We need the removable lid over the middle of a robot's inner link, so that a fitter can get at the harness. It carries no load, works indoors, and 200 a year are wanted.

Datum: the casting's rim as z = 0, the shoulder axis as x = y = 0, x toward the elbow. Seen from above, the link tapers from radius 102 at x = 0 to radius 77 at x = 350. The lid starts at another cover's round edge, radius 127.8, and ends at the casting's own crown at x = 246. It must carry on their rounded shape, whose flat top is 35 mm up at the shoulder axis and falls 2.6° toward the elbow. The outer link's belly plate sweeps across at z = 31.7. Its stop block hangs down to z = 25 and comes over the lid's flanks until the posts stop it. M4 threads are at (122, ±79) and (236, ±71). Two stop posts, 20 mm across at the top, come up through the lid at (200, ±48) to z = 24.

The lid is a doubly curved shell with screw seats deep inside it. Formed sheet would need those seats glued in, and an injection tool is a lot of money for 200 a year. Printed PA12 makes shell and seats in one piece with no tool.

The wall is 3 mm. At each screw a solid 14 mm column runs from the rim up to a seat at z = 10, so the screw clamps plastic straight onto the casting and doesn't bend the shell. The seats are sunk through 9 mm wells, which keeps the heads under the surface.

Gaps of 0.4 mm to the other cover and to the casting allow for the tolerances of printing and casting. Round holes of 25 mm clear the posts' tops by 2.5 mm, so a blow on a stop doesn't reach the lid.

The top starts at x = 128, where the fall has brought it to about 29.2 mm, 2.5 mm under the outer link's belly plate. The stop block hangs lower, but the posts halt it over the lid's sloping flanks, which it clears by over 1.5 mm in use and by just under 1 mm in a crash.

The part in build123d (millimetres):

```python
"""Link cover. Here z is measured from the bench that the robot stands on, so the casting's rim is at z = 456."""

import math
from collections import namedtuple
from functools import cache
from build123d import *

INNER_LENGTH = 350
CLEAR = {3: 3.4, 4: 4.5, 5: 5.5, 6: 6.6, 8: 9, 12: 14}
COUNTERBORE = {3: 6, 4: 8, 5: 9.5, 6: 11, 8: 15}


def polar(r, angle):
    return r * math.cos(math.radians(angle)), r * math.sin(math.radians(angle))


def both_sides(*points):
    return [(x, side * y) for x, y in points for side in (1, -1)]


def about(centre, points):
    return [(centre[0] + x, centre[1] + y) for x, y in points]


Drive = namedtuple("Drive", "od out_pcd out_m race spline_od spline_pcd spline_m teeth_d width spline_w stack plate_od plate_pcd plate_screws hub out_ring spline_ring ratio face")
SHOULDER = Drive(142, 132, 6, 118, 110, 100, 5, 82, 42, 17, 50, 172, 158, 12, 16, 112, 86, 80, 370)
ELBOW = SHOULDER._replace(stack=30, plate_od=146, plate_pcd=134, plate_screws=8, hub=33, ratio=50, face=505)
HUB_RECESS = 4
OUTPUT_BOSS = (110, 17)
INNER_PLAN = [(0, 0, 102), (INNER_LENGTH, 0, 77)]
INNER_STEP = 403
INNER_RIM = 456
INNER_WALL = [(0, INNER_STEP), (1, INNER_RIM)]
INNER_CROWN = [(1.3, 466, 1.2), (9, 475, 1.5), (24, 485, 2), (45, 491, 2.6)]
NECK_SEAT = ELBOW.face - OUTPUT_BOSS[1]
NECK_TOP = NECK_SEAT + HUB_RECESS
COVER_SEAM, COVER_END, COVER_GAP, COVER_WALL, COVER_SEAT = 128, 246, 0.4, 3, 466
LINK_COVER_SCREWS = both_sides((122, 79), (236, 71))
COVER_BOSS = 16
ELBOW_STOPS = both_sides((200, 48))
STOP_POST = 20


def rounds(points, d, z0, z1, mode=Mode.ADD, taper=0):
    """Round bosses or bores from z0 to z1; d holds at z0."""
    with BuildSketch(Plane.XY.offset(z0)) as section:
        with Locations(*points):
            Circle(d / 2)
    extrude(section.sketch, z1 - z0, taper=taper, mode=mode)


def outline(circles, inset=0, z=0, fall=0):
    """The face inside a band laid anticlockwise round circles of (x, y, radius)."""
    circles = [(x, y, r - inset) for x, y, r in circles]
    pairs = list(zip(circles, circles[1:] + circles[:1]))
    normals = [math.degrees(math.atan2(b[1] - a[1], b[0] - a[0]) - math.acos((a[2] - b[2]) / math.dist(a[:2], b[:2]))) for a, b in pairs]
    edges = []
    for (a, b), start, end in zip(pairs, normals[-1:] + normals, normals):
        arc = about(a, [polar(a[2], angle) for angle in (start, start + (end - start) % 360 / 2, end)])
        edges += [Edge.make_three_point_arc(*arc), Edge.make_line(arc[2], about(b, [polar(b[2], end)])[0])]
    return Pos(0, 0, z) * Rot(0, fall, 0) * Face(Wire(edges))


def lofted(circles, levels, mode=Mode.ADD, ruled=True):
    loft([outline(circles, *level) for level in levels], ruled=ruled, mode=mode)


@cache
def inner_crown(wall=0):
    """The crowned top of the inner link, from its rim up; with wall, the room under it."""
    levels = [(inset + wall * f, z - wall * g, fall) for (inset, z, fall), f, g in zip(INNER_CROWN, (1, 0.7, 0.4, 0), (0.4, 0.75, 0.95, 1))]
    with BuildPart() as top:
        lofted(INNER_PLAN, [(INNER_WALL[1][0] + wall, INNER_RIM - wall), levels[0]])
        lofted(INNER_PLAN, levels, ruled=False)
    return top.part


def link_cover(screws, region):
    """A part of the inner link's crown as a shell, with sunk screw seats."""
    with BuildPart() as hollow:
        add(inner_crown(COVER_WALL))
        rounds(screws, COVER_BOSS - 2, INNER_RIM - COVER_WALL, NECK_TOP, Mode.SUBTRACT)
    with BuildPart() as cover:
        add(inner_crown())
        add(hollow.part, mode=Mode.SUBTRACT)
        extrude(Pos(0, 0, INNER_STEP) * region, NECK_TOP - INNER_STEP, mode=Mode.INTERSECT)
        rounds(screws, CLEAR[4], INNER_RIM, COVER_SEAT, Mode.SUBTRACT)
        rounds(screws, COUNTERBORE[4] + 1, COVER_SEAT, NECK_TOP, Mode.SUBTRACT)
    return cover.part


with BuildSketch() as region:
    Rectangle(COVER_END - COVER_GAP, 2 * COVER_SEAM, align=(Align.MIN, Align.CENTER))
    Circle(COVER_SEAM + COVER_GAP / 2, mode=Mode.SUBTRACT)
    with Locations(*ELBOW_STOPS):
        Circle(STOP_POST / 2 + 2.5, mode=Mode.SUBTRACT)

result = link_cover(LINK_COVER_SCREWS, region.sketch)
```
